In a fuse switch, this part grips one blade of a fuse link and leads 250 A to a cable terminal; 180,000 a year are needed. With the datum on the underside of its track, below the middle of the grip, a 6 mm thick blade sits 25.5 to 45.5 mm up and is pulled out upward with about 135 N, for which 175 N is allowed, two 4.2 mm screws hold the part down 13.5 and 29 mm along, and the terminal's 27 mm wide window starts 38.5 or 41 mm along and is 24 mm long. A steel spring presses each side of the grip inward with 150 N, 31 to 35 mm up, and leaves 40.8 mm between its legs lower down.

At 250 A every joint costs heat, so grip and track are one piece of 3 mm copper, blanked and bent in a progressive die and plated with 5 µm of silver. The track is 26 mm wide: 250 / 78 = 3.2 A/mm². Round the 4.8 mm screw holes it widens to 31 mm, so the section stays above 75 mm².

The grip is a lyre. Its two arms, 18 mm wide, bow out to 39 mm overall before they close on the blade; this length lets them flex, and the spring supplies the force. The tips flare by 20 degrees to an 11 mm mouth that catches the blade, and the bend below the flare, with a 15 mm inside radius, gives it a smooth crown to slide on.

The tongue ends 62.5 mm along, so it fills one terminal position fully and the other to 21.5 mm. The other bends have a 3 mm inside radius.

The part in FreeCAD (millimetres):

```python
"""Contact."""

import math

import FreeCAD as App
import Part
from FreeCAD import Vector

BLADE_T = 6
TRACK_T = 3
TRACK_R = 3
TRACK_W = 26
JAW_Y, FOOT_Y, FOOT_W, CORNER_R = (40, 58), (59.5, 83.5), 31, 1.2
SWING = 2.5  # the two terminal positions lie so far apart; the tongue ends flush with the nearer one
SCREW_YS = (62.5, 78)
SCREW_HOLE = 4.8
LYRE_X, LYRE_KNEE, LYRE_TOP, FLARE, FLARE_L, FLARE_R = 18, 11.5, 38.5, 20, 7, 15
TERMINAL_Y = 102
FRAME_L = 24
JAW_MID = sum(JAW_Y) / 2
GRIP_X = (BLADE_T + TRACK_T) / 2


def wider(span, by):
    return span[0] - by, span[1] + by


def both_sides(half):
    return [(-x, z) for x, z in reversed(half)] + half


LYRE = both_sides([(LYRE_X, TRACK_T / 2), (LYRE_X, LYRE_KNEE), (GRIP_X, LYRE_KNEE + LYRE_X - GRIP_X), (GRIP_X, LYRE_TOP),
                   (GRIP_X + FLARE_L * math.sin(math.radians(FLARE)), LYRE_TOP + FLARE_L * math.cos(math.radians(FLARE)))])
LYRE_RS = [FLARE_R, *6 * [TRACK_R], FLARE_R]


def rounded(points, radii):
    """An open line through the points, with an arc at each inner corner."""
    edges = []
    start = points[0]
    for before, corner, after, radius in zip(points, points[1:], points[2:], radii):
        back = (before - corner).normalize()
        ahead = (after - corner).normalize()
        half_angle = back.getAngle(ahead) / 2
        reach = radius / math.tan(half_angle)
        middle = corner + (back + ahead).normalize() * (radius / math.sin(half_angle) - radius)
        arc_start, arc_end = corner + back * reach, corner + ahead * reach
        edges.append(Part.LineSegment(start, arc_start).toShape())
        edges.append(Part.Arc(arc_start, middle, arc_end).toShape())
        start = arc_end
    edges.append(Part.LineSegment(start, points[-1]).toShape())
    return Part.Wire(edges)


def bent(corners, thickness, radii, width):
    """A strip bent along a middle line in X and Z."""
    points = [Vector(x, 0, z) for x, z in corners]
    path = rounded(points, [radius + thickness / 2 for radius in radii])
    across = Vector(0, width / 2, 0)
    up = (points[1] - points[0]).normalize().cross(Vector(0, 1, 0)) * (thickness / 2)
    start = points[0]
    section = Part.makePolygon([start - across - up, start + across - up, start + across + up,
                                start - across + up, start - across - up])
    return path.makePipeShell([section], True, False)


def track_outline():
    """Half of the flat track, from the jaws to the tongue's end; Y counts from the jaws' middle."""
    end, slant = TERMINAL_Y + FRAME_L / 2 - SWING, (FOOT_W - TRACK_W) / 2
    half = [(TRACK_W, JAW_Y[1]), (TRACK_W, FOOT_Y[0]), *[(FOOT_W, y) for y in wider(FOOT_Y, -slant)], (TRACK_W, FOOT_Y[1]), (TRACK_W, end)]
    return [(width / 2, y - JAW_MID) for width, y in half]


lyre = bent(LYRE, TRACK_T, LYRE_RS, JAW_Y[1] - JAW_Y[0])

outline = [Vector(x, y, 0) for x, y in both_sides(track_outline())]
track = Part.Face(Part.makePolygon(outline + outline[:1])).extrude(Vector(0, 0, TRACK_T))
corner_edges = [e for e in track.Edges
                if e.BoundBox.ZLength > TRACK_T / 2 and e.CenterOfMass.y > FOOT_Y[0] - JAW_MID - 1]
track = track.makeFillet(CORNER_R, corner_edges)
for y in SCREW_YS:
    track = track.cut(Part.makeCylinder(SCREW_HOLE / 2, TRACK_T + 2, Vector(0, y - JAW_MID, -1)))

result = lyre.fuse(track).removeSplitter()
Part.show(result)
```
